On a laboratory microtome, a brake drum on the main shaft lets the handwheel be held at any height. Axial positions run outwards from the belt pulley's hub.

- Shaft: 14.98 mm, with a 5 x 5 mm key that reaches to 12 mm.
- The pulley's hub, 30 mm across, bears at 0; the handwheel's hub, 40 mm across, at 15 mm.
- A polyurethane pad, 15 mm across and centred at 7 mm, presses on the drum 45 mm from the axis with 260 N. Friction is about 0.5. It must hold 50 N on a handle at 60.5 mm radius.
- A 5 mm pin drives the handwheel, 14 mm from the axis and a quarter turn from the key.
- Key and pin carry 5.4 N m if the motor's clutch slips against the latched wheel.
- The outer face takes a glued encoder ring, 80 x 60 x 2 mm.
- 93 rpm, 10 to 40 °C, some wax dust.
- 300 a year.

At 45 mm radius the pad gives 260 N × 0.5 × 45 mm = 5.9 N m, against 50 N × 60.5 mm = 3.0 N m from the handle. The friction is still to be tested, so that margin is needed.

The drum is a solid disc, 90 x 15 mm, turned and bored from a sawn slug of C45. Its plain faces seat both hubs and leave a flat for the encoder ring. The edges have only 0.5 mm chamfers, because the pad is as wide as the rim.

The keyway is broached 5 mm wide. The clutch's 5.4 N m puts 5,400/7.5 = 720 N on the key, or 720/(2 × 9.5) = 38 MPa on its flank, which C45 carries easily.

The pin's hole is reamed to 4.98 mm for a press fit. It goes right through, so the reamer can run out. It leaves 4 mm of steel to the bore. Blackening protects the steel without changing the fits, but only with oil on it. That oil must be wiped off the rim and the outer face with solvent before assembly: the pad needs a friction of 3.0/(260 × 0.045) = 0.26, which an oily rim may not give, and the encoder ring's glue needs a clean face.

CAD program (FreeCAD, mm):

```python
"""Brake drum, about the shaft's axis z. The pulley's hub bears at z = 113, which is the brief's 0."""

import FreeCAD as App
import Part
from FreeCAD import Vector

TIGHT = 0.02
SHAFT_D = 15
DRUM_AT = (113, 128)
KEYWAY = {"w": 5, "to": SHAFT_D / 2 + 2.3}  # DIN 6885 5 x 5
DRUM_R = 45
DRIVE_PIN_R = 14


def keyed_bore(z0, z1):
    bore = Part.makeCylinder(SHAFT_D / 2, z1 - z0, Vector(0, 0, z0))
    key = Part.makeBox(KEYWAY["to"], KEYWAY["w"], z1 - z0, Vector(0, -KEYWAY["w"] / 2, z0))
    return bore.fuse(key)


length = DRUM_AT[1] - DRUM_AT[0]

drum = Part.makeCylinder(DRUM_R, length, Vector(0, 0, DRUM_AT[0]))
drum = drum.makeChamfer(0.5, [e for e in drum.Edges if isinstance(e.Curve, Part.Circle)])
drum = drum.cut(keyed_bore(*DRUM_AT))
drum = drum.cut(Part.makeCylinder((5 - TIGHT) / 2, length, Vector(0, -DRIVE_PIN_R, DRUM_AT[0])))

result = drum.removeSplitter()
Part.show(result)
```
